On a reception robot this white cover closes the base round the foot of the torso, and carries no weight but gets knocked by bags and shoes; 300 are needed a year. Heights are from the floor and y runs backward from the wheels' axle: below it a sensor band ends at 232 mm, 506 mm wide and from y -259 to 289, with a lidar looking out beneath the front, and a deck at 242 mm carries four 16 mm high fixing blocks that need a nearly upright wall inside. The torso, fitted afterwards, is 434 mm wide; its front leans back 10 degrees and stands at y -177 at a height of 335 mm, while its rear shell ends in a plane that is 363 mm up at y 0 and falls 10 degrees toward the back.

This is a large, smooth shell with one opening, wanted 300 times a year. Vacuum forming in ABS suits that, with a finished wall of 3 mm; an injection tool of this size would cost far more and add nothing, since the blocks are bonded in. The sheet has to be 5 mm thick: it stretches to about 1.5 times the area that the dome covers, which leaves 3.3 mm on average, where a 3 mm sheet would leave only 2 mm.

The rim starts at 233 mm, just above the band, and leaves the lidar's view free. The lowest 29 mm lean in by only about 2 degrees, enough to leave the tool and upright enough for the blocks. Above that the wall curves in to a flat top, 1 mm under the rear shell's edge and parallel to it.

The opening is routed after forming. Its front edge runs from y -178.5 in the middle to -182 near the corners: the dome is lower there, and the leaning torso stands further forward. Behind y 10 the opening narrows, so the flat top reaches in under the rear shell.

A closed ring has no seam to gape, but it comes off only after the torso.

CAD program (CadQuery, mm):

```python
"""Dome."""

import math
import cadquery as cq

LEAN = 10  # the torso's front leans back
SCREEN_Y, SCREEN_Z = -91, 821  # middle of the screen's window, on the shell's face
FORMED = 3  # wall of the large vacuum-formed shells
CORNER_X, CORNER_Y, CORNER_R, BOW = 126, 149, 120, 9  # plan: corner arcs, and the half angle of the bowed sides
DOME_Z0 = 233
DOME = [(254, -260.5, DOME_Z0, 290.5, DOME_Z0), (253.5, -260, 247, 290, 247), (253, -259.5, 262, 289.5, 262), (248, -247, 287, 281, 283),
        (240, -215, 313, 261, 299), (234, -178, 335, 241, 309), (229, -152, 358, 226, 315)]  # half width; front y, z; rear y, z
DOME_SHOULDER = [(225, -143, 214, 5), (219, -136, 207, 1), (210, -127, 198, 0)]  # half width, front y, rear y, depth under the flat top
DOME_OPENING = [(0, -178.5), (196.5, -182), (215.5, -160.5), (218.5, 10), (200, 10), (156, 180), (0, 180)]
BACK_V0 = -435


def sin(degrees):
    return math.sin(math.radians(degrees))


def cos(degrees):
    return math.cos(math.radians(degrees))


def tan(degrees):
    return math.tan(math.radians(degrees))


def even(rows, count):
    """Rows at even steps, on curves that pass through the given ones and never overshoot them."""
    steps = [math.dist(a, b) for a, b in zip(rows, rows[1:])]
    rates = [[(v - u) / h for u, v in zip(a, b)] for a, b, h in zip(rows, rows[1:], steps)]
    slopes = [rates[0], *([2 * p * q / (p + q) if p * q > 0 else 0 for p, q in zip(a, b)] for a, b in zip(rates, rates[1:])), rates[-1]]
    out = []
    for i in range(count):
        s, k = i * sum(steps) / (count - 1), 0
        while k < len(steps) - 1 and s > steps[k]:
            s, k = s - steps[k], k + 1
        t, h = s / steps[k], steps[k]
        out.append([(1 + 2 * t) * (1 - t) ** 2 * a + t * (1 - t) ** 2 * h * p + t * t * (3 - 2 * t) * b + t * t * (t - 1) * h * q
                    for a, b, p, q in zip(rows[k], rows[k + 1], slopes[k], slopes[k + 1])])
    return out


def plan(count):
    """The base from above: four corner arcs joined by bowed sides, as points at even steps from the middle of the rear."""
    arcs = [(0, CORNER_Y - CORNER_X / tan(BOW), CORNER_R + CORNER_X / sin(BOW), 90, BOW),
            (-CORNER_X, CORNER_Y, CORNER_R, 90 + BOW, 90 - 2 * BOW),
            (CORNER_Y / tan(BOW) - CORNER_X, 0, CORNER_R + CORNER_Y / sin(BOW), 180 - BOW, BOW)]  # centre, radius, start, sweep
    lengths = [r * math.radians(sweep) for _, _, r, _, sweep in arcs]
    quarter = []
    for i in range(count // 4 + 1):
        s, k = i * sum(lengths) / (count // 4), 0
        while k < len(arcs) - 1 and s > lengths[k]:
            s, k = s - lengths[k], k + 1
        x, y, r, start, _ = arcs[k]
        angle = start + math.degrees(s / r)
        quarter.append((x + r * cos(angle), y + r * sin(angle)))
    return [*quarter, *[(x, -y) for x, y in quarter[-2::-1]], *[(-x, -y) for x, y in quarter[1:]], *[(-x, y) for x, y in quarter[-2:0:-1]]]


def dome_body(wall=0, past=0):
    """The dome, lofted through rings of the plan's shape. Its flat top lies square to the screen, under the back shell."""
    top = lambda y, depth: SCREEN_Z + (BACK_V0 - 1 - depth) / cos(LEAN) - (y - SCREEN_Y) * tan(LEAN)
    rows = even([[2 * u - v for u, v in zip(*DOME[:2])], *DOME, *[(a, y0, top(y0, d), y1, top(y1, d)) for a, y0, y1, d in DOME_SHOULDER]], 73)
    for _ in range(10):  # faired
        rows[1:-1] = [[(u + 2 * v + w) / 4 for u, v, w in zip(*near)] for near in zip(rows, rows[1:], rows[2:])]
    spots = plan(64)
    size_x, size_y = -spots[16][0], spots[0][1]
    rings = [[cq.Vector(a * x / size_x, (y0 + y1) / 2 + (y1 - y0) / 2 * y / size_y, (z0 + z1) / 2 + (z1 - z0) / 2 * y / size_y) for x, y in spots]
             for a, y0, z0, y1, z1 in rows[::3]]
    if wall:
        def inward(i, k):
            normal = (rings[i][(k + 1) % 64] - rings[i][k - 1]).cross(rings[min(i + 1, len(rings) - 1)][k] - rings[max(i - 1, 0)][k]).normalized()
            return normal * -math.copysign(wall, normal.dot(rings[i][k] - cq.Vector(0, 0, DOME_Z0)))
        down = cq.Vector(0, -sin(LEAN), -cos(LEAN)) * wall
        rings = [[p + (down if i == len(rings) - 1 else inward(i, k)) for k, p in enumerate(ring)] for i, ring in enumerate(rings)]
        rings[0] = [cq.Vector(p.x, p.y, rows[0][2]) for p in rings[0]]
    wires = [cq.Wire.assembleEdges([cq.Edge.makeSpline(ring, periodic=True, parameters=[float(k) for k in range(65)])]) for ring in rings]
    below = cq.Workplane("XY", origin=(0, 0, DOME_Z0 - past - 100)).box(800, 800, 100, centered=(True, True, False))
    return cq.Workplane(obj=cq.Solid.makeLoft(wires)).cut(below)


def dome_opening(height):
    return (
        cq.Workplane("XY", origin=(0, 0, DOME_Z0 + 30))
        .polyline([*DOME_OPENING, *[(-x, y) for x, y in DOME_OPENING[-2:0:-1]]])
        .close()
        .extrude(height)
        .edges("|Z")
        .filter(lambda e: abs(e.Center().x) > 1)
        .fillet(7)
    )


dome = (
    dome_body()
    .cut(dome_body(FORMED, 2))
    .cut(dome_opening(200))  # the torso stands in it
)

result = dome
```
